Outer half of the shell on a robot's left forearm. Datum: the elbow axis, with x outward from the robot's middle, y rearward, z up.
- Inner half: seam at x = 166; its tongue, 2 mm thick, lies on the spar over the M3 thread below.
- Spar: outer face at x = 188.8 with an M2.5 thread at (y, z) = (18.8, 5); M3 thread in its rear edge at x = 172, y = 22, z = -128. The top of its foot is at z = -192.1.
- Upper arm: its end, 33 mm in radius, folds 145 degrees inboard of x = 181.5. A 1.2 mm liner backs that recess.
- A bag loop of 1.5 kg hangs in a front pocket, 22 x 36 mm, centred at x = 166, z = -171.
- Rubber foot pad, 25 mm wide, round the tip, which has a radius of 23 mm about y = 1.5, z = -206 and so ends at z = -229.
- Flush seams; 1,500 a year.

The pocket carries weight, but a 2 mm shell shouldn't. Its roof, back and floor are ribs 1.6 mm thick that run from the side wall to the seam. The floor lies 0.2 to 0.3 mm above the spar's foot, so under load it settles on metal. The mouth is flared by about 2.5 mm at the skin, which helps a loop find its way in.

Fixing takes two screws. A countersunk M2.5 draws the cheek, which has a short boss inside, onto the spar's face. Behind, an M3 clamps this half's tongue over the inner half's. Four tabs, one in front and three at the rear, keep the seam flush between them.

The fork is cut back to x = 181.5 with 35.6 mm of radius round the elbow, so the folding arm passes. A band raised by 1.5 mm edges it. The opening for the foot pad leaves 0.2 mm all round.

I mould it in PC-ABS with 2 mm walls and 1.2 degrees of draft, then paint it.

The model, in CadQuery:

```python
"""Left forearm outer cover."""

import math
import cadquery as cq

CLEAR = {2.5: 2.9, 3: 3.4}
SUNK_HEAD = 2.24  # ISO 10642, in diameters
GLUE_GAP = 0.1
SEAM = 0.2
DRAFT, SKIN_DRAFT, RIB_DRAFT = 1, 1.2, 0.6


class Skin:
    def __init__(self, rows, low, high, parting, run, crown):  # low, high: radius and edge radius of the round ends; run: the length of the slope from the waist
        self.rows, self.low, self.high = rows, low, high
        self.parting, self.run, self.crown = parting, run, crown


LIMB_WALL = 2
EDGING_H = 1.5
EDGING_W = 4.5
FOREARM = Skin(((-229, 149, 183, -21.5, 24.5, 7, 0, 0, 162, 0), (-190, 147, 185, -21, 27, 7, 0, 0, 162, 0), (-150, 145, 188, -20, 33, 6, 0, 0, 162, 0), (-110, 143, 190, -19, 37, 6, 0, 0, 162, 0),
                (-65, 141, 191, -23, 39, 5, 0, 0, 162, 0), (-25, 138.5, 191, -29, 35, 4, 0, 0, 162, 0), (30, 138.5, 191, -30, 30, 4, 0, 0, 162, 0)),
               (23, 9), (30, 4), 166, 8, 0.5)
ELBOW_X = 185
ELBOW_GAP = (149.8, 181.5)
ELBOW_LIP_Z = -131
FOREARM_TABS = ((-141,), (-60, -95, -170))
FOREARM_X, FOREARM_FIXINGS, TIP_Z, TIP_R, PAD, RECESS_TILT, LINER_T = FOREARM.parting, ((172, 22, -128),), -206, 23, (25, 4.5), 25, 1.2
HOOK_POCKET, HOOK_Z, HOOK_FLOOR, HOOK_FLARE = (22, 36, 10), -171, 3, (4, -23, -16.5)  # the flare: how much wider, from where to where


def polar(r, angle, centre=(0, 0)):
    return centre[0] + r * math.cos(math.radians(angle)), centre[1] + r * math.sin(math.radians(angle))


def belt(workplane, *wheels):
    """The outline of a belt laid anticlockwise round wheels (x, y, r)."""
    spans = []
    for (x0, y0, r0), (x1, y1, r1) in zip(wheels, wheels[1:] + wheels[:1]):
        out = math.degrees(math.atan2(y1 - y0, x1 - x0) - math.acos((r0 - r1) / math.hypot(x1 - x0, y1 - y0)))
        spans.append((polar(r0, out, (x0, y0)), polar(r1, out, (x1, y1)), out))
    outline = workplane.moveTo(*spans[0][0])
    for (x, y, r), (_, arrive, a), (leave, _, b) in zip(wheels[1:] + wheels[:1], spans, spans[1:] + spans[:1]):
        outline = outline.lineTo(*arrive)
        sweep = (b - a) % 360
        if r and 1e-4 < sweep < 359:
            outline = outline.threePointArc(polar(r, a + sweep / 2, (x, y)), leave)
    return outline.close()


def polygon(*points):
    return cq.Face.makeFromWires(cq.Wire.makePolygon([cq.Vector(*p) for p in points], close=True))


def rib(corners, root, tip):
    """A moulded rib along X; the corners (y, z) run anticlockwise round its tip."""
    points = [cq.Vector(y, z, 0) for y, z in corners]
    edges = [(b - a).normalized().cross(cq.Vector(0, 0, 1)) for a, b in zip(points[-1:] + points, points)]
    grow = abs(tip - root) * math.tan(math.radians(RIB_DRAFT))
    foot = [p + (m + n) * (grow / (1 + m.dot(n))) for p, m, n in zip(points, edges, edges[1:] + edges[:1])]
    base, top = [(root, p.x, p.y) for p in foot], [(tip, y, z) for y, z in corners]
    sides = [polygon(*quad) for quad in zip(base, base[1:] + base[:1], top[1:] + top[:1], top)]
    return cq.Solid.makeSolid(cq.Shell.makeShell([polygon(*base), polygon(*top), *sides])).fix()


def box_of(x0, x1, y0, y1):
    return [(x0, y0), (x1, y0), (x1, y1), (x0, y1)]


REAR = cq.Plane(origin=(0, 0, 0), xDir=(-1, 0, 0), normal=(0, 1, 0))  # sketch (-x, z), height y


def limb_ring(row, skin, way, past, share, lean):
    """Control points round one half of a limb, anticlockwise from one end of its parting to the other. share: what a round end leaves of draft and crown; lean: the draft of the ends."""
    z, x0, x1, y0, y1, r, front, back, waist, bevel = row
    depth, slope = abs((x1 if way > 0 else x0) - skin.parting), math.tan(math.radians(SKIN_DRAFT))
    flat = depth - min(1.7 * r, 0.75 * depth)
    start = min(skin.parting - waist, 0.7 * flat) if way < 0 else 0.3 * flat
    end = min(start + skin.run, start + 0.7 * (flat - start))
    along = [(d, min(max(d - start, 0) / min(skin.run, depth - start), 1)) for d in (-past, 0.5 * start, start, (start + end) / 2, end, flat, depth)]
    fall = lambda d, inboard: (slope * d + skin.crown * (max(d, 0) / depth) ** 2) * share + inboard * (way < 0)
    fore, aft = [(d, y0 + fall(d, front * w)) for d, w in along], [(d, y1 - fall(d, back * w)) for d, w in along]
    a, b = fore[-1][1], aft[-1][1]
    f = min(1.7 * r / share / (b - a), 0.36)
    fore[-1], aft[-1] = (depth - bevel, a + 0.4 * bevel * share), (depth - bevel, b - 0.4 * bevel * share)
    return [(skin.parting + way * d, y, z + lean * slope * d) for d, y in (*fore, *[(depth, a + (b - a) * t) for t in (f, 0.5, 1 - f)], *aft[::-1])][::way]


def barrel(row, radius, edge):
    """Rows that close a limb round an axis along X; a negative radius closes its top."""
    z, x0, x1, y0, y1, r, front, back, waist, bevel = row
    y, rows = (y0 + y1) / 2, []
    for angle in (6, 16, 27, 39, 52, 66, 81):
        f, u = math.sin(math.radians(angle)), abs(radius) * (1 - math.cos(math.radians(angle)))
        e = edge - math.sqrt(edge ** 2 - max(edge - u, 0) ** 2)
        rows.append(((z + math.copysign(u, radius), x0 + e, x1 - e, y + (y0 - y) * f, y + (y1 - y) * f, max(r - e / 2, 3), front * f, back * f, waist, bevel * f), f))
    return rows


def mix(rings, weights):
    return [[sum(v * w for v, w in zip(values, weights)) for values in zip(*points)] for points in zip(*rings)]


def extended(net):
    return [mix(net[:2], (2, -1)), *net, mix(net[-2:], (-1, 2))]


def evenly(net, step):
    """Rings at even steps along the smooth surface that a net of control rings spans."""
    net = extended(net)

    def at(s):
        k = min(int(s), len(net) - 4)
        t = s - k
        return mix(net[k:k + 4], ((1 - t) ** 3 / 6, t ** 3 / 2 - t * t + 2 / 3, (1 + 3 * t * (1 + t - t * t)) / 6, t ** 3 / 6))

    fine = [at(k / 4) for k in range(4 * (len(net) - 3) + 1)]
    run = [0]
    for a, b in zip(fine, fine[1:]):
        run.append(run[-1] + sum(map(math.dist, a, b)) / len(a))
    last = max(round(run[-1] / step), 8)
    spots = [(min(sum(r <= s for r in run), len(run) - 1) - 1, s) for s in (run[-1] * i / last for i in range(last + 1))]
    return [at((k + (s - run[k]) / (run[k + 1] - run[k])) / 4) for k, s in spots]


def rise(rings, k):
    return mix((rings[min(k + 1, len(rings) - 1)], rings[max(k - 1, 0)]), (1, -1))


def limb(skin, way, wall=0):
    """The half of a limb outboard (way 1) or inboard (-1) of its parting, with its draft, or the room that a wall leaves in it. Both reach a little past the parting."""
    low = barrel(skin.rows[0], *skin.low)
    high = barrel(skin.rows[-1], -skin.high[0], skin.high[1])[::-1]
    rows, (z0, *_), (z1, *_) = [*low, *((row, 1) for row in skin.rows[1:-1]), *high], skin.rows[0], skin.rows[-1]
    both = evenly([[p for side in (way, -way) for p in limb_ring(row, skin, side, 1 + wall / 2, share, (z0 + z1 - 2 * row[0]) / (z1 - z0))] for row, share in rows], min(5, (z1 - z0) / 22))
    rings, slope = [ring[:len(ring) // 2] for ring in both], way * math.tan(math.radians(SKIN_DRAFT))

    def inset(k):
        """Each side of the ring moves in by the wall, and so keeps its draft."""
        ring, up = [cq.Vector(*p) for p in rings[k]], [cq.Vector(*v) for v in rise(rings, k)]
        out = [(b - a).cross(u + v).normalized() for a, b, u, v in zip(ring, ring[1:], up, up[1:])]
        return [(p - (m + n) * (wall / (1 + m.dot(n)))).toTuple() for p, m, n in zip(ring, out[:1] + out, out + out[-1:])]

    if wall:
        end = lambda k, lean: [(x, y, rings[k][0][2] + lean * (wall + slope * (x - rings[k][0][0]))) for x, y, _ in inset(k)]
        rings = [end(0, 1), *map(inset, range(1, len(rings) - 1)), end(len(rings) - 1, -1)]

    def outline(ring):
        """The smooth cubic curve that the ring's points control, closed by a line along the parting."""
        knots = [ring[0], *mix((ring[:-2], ring[1:-1], ring[2:]), (1 / 6, 2 / 3, 1 / 6)), ring[-1]]
        points = [cq.Vector(*p) for p in knots]
        tangents = [cq.Vector(*b) - cq.Vector(*a) for a, b in (ring[:2], ring[-2:])]
        curve = cq.Edge.makeSpline(points, tangents, parameters=[float(i) for i in range(len(points))], scale=False)
        return cq.Wire.assembleEdges([curve, cq.Edge.makeLine(points[-1], points[0])])

    return cq.Solid.makeLoft([outline(ring) for ring in rings])


TONGUE_T = 2
TONGUE_W = 10
TONGUE_PAST = 4.5
FIXING_GRIP = 4
KEY_HOLE_D = 6.4
RIB_T, TAB_W, TAB_L = 1.3, 6, 3
SIDE_WALL = max(row[2] for row in FOREARM.rows) + 1


def tab_faces(skin, heights):
    """The face of each tab, a little inside the inner half's wall: y, z, and the way to the wall."""
    found, room, x = [], limb(skin, -1, LIMB_WALL), skin.parting - TAB_L
    for way, z in [(way, z) for way, seam in zip((-1, 1), heights) for z in seam]:
        rays = [cq.Edge.makeLine(cq.Vector(x, -90, z + dz), cq.Vector(x, 90, z + dz)) for dz in (-TAB_W / 2, TAB_W / 2)]
        wall = min(max(way * vertex.Y for vertex in ray.intersect(room).Vertices()) for ray in rays)
        found.append((way * round(wall - 0.15, 1), z, way))
    return found


def cover_ribs(fixings, tabs):
    """What stands on the side wall: each tongue with a gusset to the rear wall, and the roots of the tabs."""
    ribs = []
    for x, y, z in fixings:
        y, tip = y + TONGUE_T, x + TONGUE_PAST
        half, stem, back = TONGUE_W / 2, RIB_T / 2, y + TONGUE_T
        ribs.append(rib([(y, z - half), (back, z - half), (back, z - stem), (70, z - stem), (70, z + stem), (back, z + stem), (back, z + half), (y, z + half)], SIDE_WALL, tip))
    return ribs + [rib(box_of(*sorted((y - side * RIB_T, side * 70)), z - TAB_W / 2, z + TAB_W / 2), SIDE_WALL, FOREARM_X) for y, z, side in tabs]


def edging(skin, gap, lip, radius, back):
    """The raised band round a fork: it runs over both cheeks and closes in a lip below them."""
    (x0, x1), foot = (gap[0] - EDGING_W, gap[1] + EDGING_W), lip + radius
    outline = belt(cq.Workplane(REAR).workplane(offset=-60),
                   (-x0 - radius, foot + 0.3, radius), (-x0, 70, 0), (-x1, 70, 0), (radius - x1, foot + 0.3, radius), (-skin.parting, lip, 0))
    return cq.Workplane(obj=limb(skin, 1, -EDGING_H)).intersect(outline.extrude(back + 60))


TIP = (1.5, TIP_Z)
FOOT_R = TIP_R - PAD[1]
FOREARM_PLATE_T = 3.8
CHEEK_SCREW, CHEEK_SCREW_X = polar(19.5, 15), FOREARM.rows[-1][2] - 0.3


def elbow_recess(more):
    """What the upper arm sweeps in the forearm, and the liner's room; it widens toward the front by the liner's draft."""
    (x0, x1), floor, r, lean = ELBOW_GAP, 35.5, 9, 1.4
    outline = belt(cq.Workplane("XY"),
                   (x0 + r, floor - r, r + more), (x0 + r - lean, -90, r + more), (x1 - r + lean, -90, r + more), (x1 - r, floor - r, r + more))
    return outline.extrude(-150).rotate((0, 0, 0), (1, 0, 0), -RECESS_TILT)


def elbow_gap():
    """The fork; its rear edge is blunt."""
    wide, narrow = FOREARM_X - 2, ELBOW_GAP[1]
    grow = (narrow - wide) * math.tan(math.radians(DRAFT))
    outline = belt(cq.Workplane("YZ", origin=(wide, 0, 0)),
                   (0, 0, 35.6 + grow), (45, -18, 2 + grow), (45, 45, 2 + grow), (-50, 45, 2 + grow), (-50, -20, 2 + grow))
    return outline.extrude(narrow - wide, taper=DRAFT)


def hook_mouth():
    (width, height, r), (flare, mouth, throat) = HOOK_POCKET, HOOK_FLARE

    def outline(y, more):
        corners = [(-FOREARM_X + i * (width / 2 - r), HOOK_Z + j * (height / 2 - r), r + more) for i, j in ((1, -1), (1, 1), (-1, 1), (-1, -1))]
        return belt(cq.Workplane(REAR).workplane(offset=y), *corners).val()

    return cq.Solid.makeLoft([outline(y, more) for y, more in ((-40, flare), (mouth, flare), (throat, 0))], True)


def hook_walls():
    """Roof, back and floor of the pocket run across to the side wall."""
    (top, low), t = (HOOK_Z + side * (HOOK_POCKET[1] / 2 + 1.2) for side in (1, -1)), 1.6
    back = HOOK_FLOOR + 0.2
    return rib([(-40, low - t), (back + t, low - t), (back + t, top + t), (-40, top + t), (-40, top), (back, top), (back, low), (-40, low)], SIDE_WALL, FOREARM_X)


def pad_window():
    """Room for the pad's two round ends, about the tip."""
    window = (
        cq.Workplane(REAR).workplane(offset=-50)
        .center(-FOREARM_X, TIP_Z - 30)
        .slot2D(60 + 2 * SEAM, PAD[0] + 2 * SEAM, 90)
        .extrude(100)
    )
    return window.cut(cq.Workplane("YZ", origin=(140, 0, 0)).center(*TIP).circle(FOOT_R).extrude(50))


def make_forearm_outer_cover():
    tabs = tab_faces(FOREARM, FOREARM_TABS)
    boss_x = ELBOW_X + FOREARM_PLATE_T
    boss_l = 200 - boss_x
    boss = cq.Solid.makeCone(3.5, 3.5 + boss_l * math.tan(math.radians(DRAFT)), boss_l, cq.Vector(boss_x, *CHEEK_SCREW), cq.Vector(1, 0, 0))
    room = limb(FOREARM, 1, LIMB_WALL).cut(*cover_ribs(FOREARM_FIXINGS, tabs), hook_walls(), boss)
    recess = elbow_recess(LINER_T + GLUE_GAP).cut(cq.Workplane("YZ", origin=(100, 0, 0)).circle(34).extrude(100))

    cover = (
        cq.Workplane(obj=limb(FOREARM, 1))
        .union(edging(FOREARM, ELBOW_GAP, ELBOW_LIP_Z, 19, 12))
        .cut(room)
        .cut(elbow_gap())
        .cut(recess)
        .cut(hook_mouth())
        .cut(pad_window())
    )

    cheek = cq.Workplane("YZ", origin=(CHEEK_SCREW_X, 0, 0))
    cover = cover.copyWorkplane(cheek).pushPoints([CHEEK_SCREW]).cskHole(CLEAR[2.5], SUNK_HEAD * 2.5, 90, depth=3)
    cover = cover.cut(cheek.pushPoints([CHEEK_SCREW]).circle(5.6 / 2).extrude(3))

    # All that lies outboard of the parting
    z0, z1 = FOREARM.rows[0][0] - 60, FOREARM.rows[-1][0] + 60
    cover = cover.intersect(cq.Workplane("XY", origin=(FOREARM_X, -90, z0)).box(120, 180, z1 - z0, centered=False))

    # The tongues' ends, with their screw holes and key holes
    for x, y, z in FOREARM_FIXINGS:
        tongue = cq.Workplane("XY", origin=(x - TONGUE_PAST, y + TONGUE_T, z - TONGUE_W / 2)).box(2 * TONGUE_PAST, TONGUE_T, TONGUE_W, centered=False)
        cover = (
            cover.union(tongue)
            .cut(cq.Workplane("ZX", origin=(x, y, z)).circle(CLEAR[3] / 2).extrude(FIXING_GRIP))
            .cut(cq.Workplane("ZX", origin=(x, y + FIXING_GRIP, z)).circle(KEY_HOLE_D / 2).extrude(60))
        )

    for y, z, side in tabs:
        profile = [(FOREARM_X - x, y - side * inward) for x, inward in ((0, 0), (TAB_L - 1, 0), (TAB_L, 0.3), (TAB_L, RIB_T), (0, RIB_T))]
        cover = cover.union(cq.Workplane("XY", origin=(0, 0, z - TAB_W / 2)).polyline(profile).close().extrude(TAB_W))
    return cover


result = make_forearm_outer_cover()
```
